- Second gear of a travel drive: it halves the motor's speed and turns the pinion shaft.
- Mating gear: 20 teeth, module 1.5, 20° pressure angle, 8 mm wide, 45 mm away. Its teeth start 1 mm behind the shaft's rear bearing.
- Shaft: 9.98 mm, ending 16 mm behind that bearing, with a 3 mm cross hole 12.5 mm behind it.
- The bearing's inner ring is 13.8 mm outside. Nothing that turns may touch the outer ring or the housing, which are flush with it.
- Room: a 68 mm round pocket that ends 17 mm behind the bearing.
- Torque: 10 N m at 30 rpm, 12.5 N m at peak, in both directions.
- Little lubrication, some dust.

Halving the speed of 20 teeth takes 40. At module 1.5 that gives the 45 mm centres and a 63 mm tip circle, which clears the pocket by 2.5 mm all round.

Peak tooth force is 12.5 / 0.030 = 417 N. Over 8 mm of width that bends the teeth at about 417 / (8 × 1.5 × 0.39) = 89 MPa. C45 carries this easily. The teeth are induction-hardened for wear, because they run almost dry.

A 13 mm boss, 1 mm long, meets only the bearing's inner ring and sets the teeth in line with their mate. Behind the teeth a 20 mm hub, 7 mm long, takes a 3 mm spring pin through the shaft. The pin carries 12.5 / 0.010 = 1,250 N at each shear plane. It breaks at about 3,160 N a plane, so the margin to breaking is 2.5 at peak torque. The bore is ground to 10 mm after hardening, so the wheel slides on.

CAD program (CadQuery, mm):

```python
"""Gear wheel. z runs along its axis, away from the bearing; z = 0 is the front of the teeth, 1 mm behind the bearing."""

import math
import cadquery as cq

LEAD_IN = 0.4  # chamfer at bores and shaft ends
PRESSURE_ANGLE, BACKLASH = 20, 0.1
GEAR_MODULE = 1.5
WHEEL_TEETH = 40
GEAR_W = 8
GEAR_HUB = 20
GEAR_HUB_L = 7
BEARING_BORE = 10
BEARING_SHOULDER = 13
SHOULDER_L = 1
GEAR_PIN = 3


def gear_outline(module, teeth):
    """An involute spur gear with a tooth on +x."""
    pitch = module * teeth / 2
    base, tip, root = pitch * math.cos(math.radians(PRESSURE_ANGLE)), pitch + module, pitch - 1.25 * module
    low = max(base, root)
    middle = (low + tip) / 2

    def involute(r):
        a = math.acos(min(base / r, 1))
        return math.tan(a) - a

    def half(r):
        return (math.pi * module - BACKLASH) / 4 / pitch + involute(pitch) - involute(r)

    def point(r, a):
        return (r * math.cos(a), r * math.sin(a))

    outline = cq.Workplane("XY").moveTo(*point(root, -half(low)))
    for k in range(teeth):
        a, b = 2 * math.pi * k / teeth, 2 * math.pi * (k + 1) / teeth
        if low > root:
            outline = outline.lineTo(*point(low, a - half(low)))
        outline = (
            outline.threePointArc(point(middle, a - half(middle)), point(tip, a - half(tip)))
            .threePointArc(point(tip, a), point(tip, a + half(tip)))
            .threePointArc(point(middle, a + half(middle)), point(low, a + half(low)))
        )
        if low > root:
            outline = outline.lineTo(*point(root, a + half(low)))
        outline = outline.threePointArc(point(root, (a + b) / 2), point(root, b - half(low)))
    return outline.close()


GEAR_L = GEAR_W + GEAR_HUB_L

wheel = (
    gear_outline(GEAR_MODULE, WHEEL_TEETH)
    .extrude(GEAR_W)
    .faces("<Z").workplane().circle(BEARING_SHOULDER / 2).extrude(SHOULDER_L)
    .faces(">Z").workplane().circle(GEAR_HUB / 2).extrude(GEAR_HUB_L)
    .faces(">Z").workplane().hole(BEARING_BORE)
    .faces(">Z").edges().chamfer(LEAD_IN)
)

pin_hole = (
    cq.Workplane("YZ", origin=(0, 0, GEAR_L - GEAR_HUB_L / 2))
    .circle(GEAR_PIN / 2)
    .extrude(GEAR_HUB, both=True)
)

result = wheel.cut(pin_hole)
```
